- Carries an energy chain and loose cables along the back of a gantry beam. Two identical trays, end to end, make a run of 2,700 mm.
- Datum: middle of one tray; x along it, y across.
- Chain: 105.4 mm wide and 36 mm high. It rolls out onto the tray and must not wander sideways. Its underside runs 2 mm above the floor.
- The chain's fixed end takes two M5 screws with nuts at x = -517, y = ±18, in one of the two trays.
- Supports: brackets 40 mm wide at 600 mm pitch; both trays meet on the middle one.
- A 6 mm cable runs between tray and beam, so the tray must stay within y = ±64.
- Load: about 40 N per bracket, with chain and cables.
- Indoors, wood dust; 60 a year.

The chain needs a floor to lie on and a wall on each side, so the tray is a channel folded from 2 mm S235 sheet.

It is 122 mm wide outside and 118 mm inside. That leaves the chain 6 mm on each side: enough to roll in freely, too little to turn askew. The walls are 40 mm high overall. With the chain 2 mm off the floor, their rims are level with the top of its links.

Each tray is 1,350 mm long, half the run, and its end rests on half of the shared bracket. Both trays get the two 5.5 mm holes for the chain's end, although only one uses them. That keeps a single part and a single cutting program.

Laser cutting and two bends need no special tooling. The sheet is thick enough to weld to the brackets, and the tray is painted with the beam.

The model, in OpenSCAD:

```openscad
// Chain tray.

$fn = 96;
eps = 0.01;

CLEAR_5 = 5.5;
CHAIN_PIN_X = 200;
END_SCREWS = [[-42, -18], [-42, 18]];
TRAY_L = 1350;
TRAY_W = 122;
TRAY_H = 40;
TRAY_T = 2;

half = TRAY_W / 2;
inside = TRAY_T;            // inside bend radius
bend = inside + TRAY_T;     // outside bend radius

// A filled U with bottom corners of radius r about the bend centres.
module trough(r, top) {
    x = half - bend;
    hull() {
        for (side = [-1, 1])
            translate([side * x, bend]) circle(r);
        translate([-x - r, bend]) square([2 * (x + r), top - bend]);
    }
}

// The section of the bent sheet.
module folded() {
    difference() {
        trough(bend, TRAY_H);
        trough(inside, TRAY_H + eps);
    }
}

module tray() {
    difference() {
        rotate([90, 0, 90])
            linear_extrude(height = TRAY_L, center = true)
                folded();
        for (p = END_SCREWS)
            translate([CHAIN_PIN_X + p[0] - TRAY_L / 2, p[1], -eps])
                cylinder(d = CLEAR_5, h = TRAY_T + 2 * eps);
    }
}

tray();
```
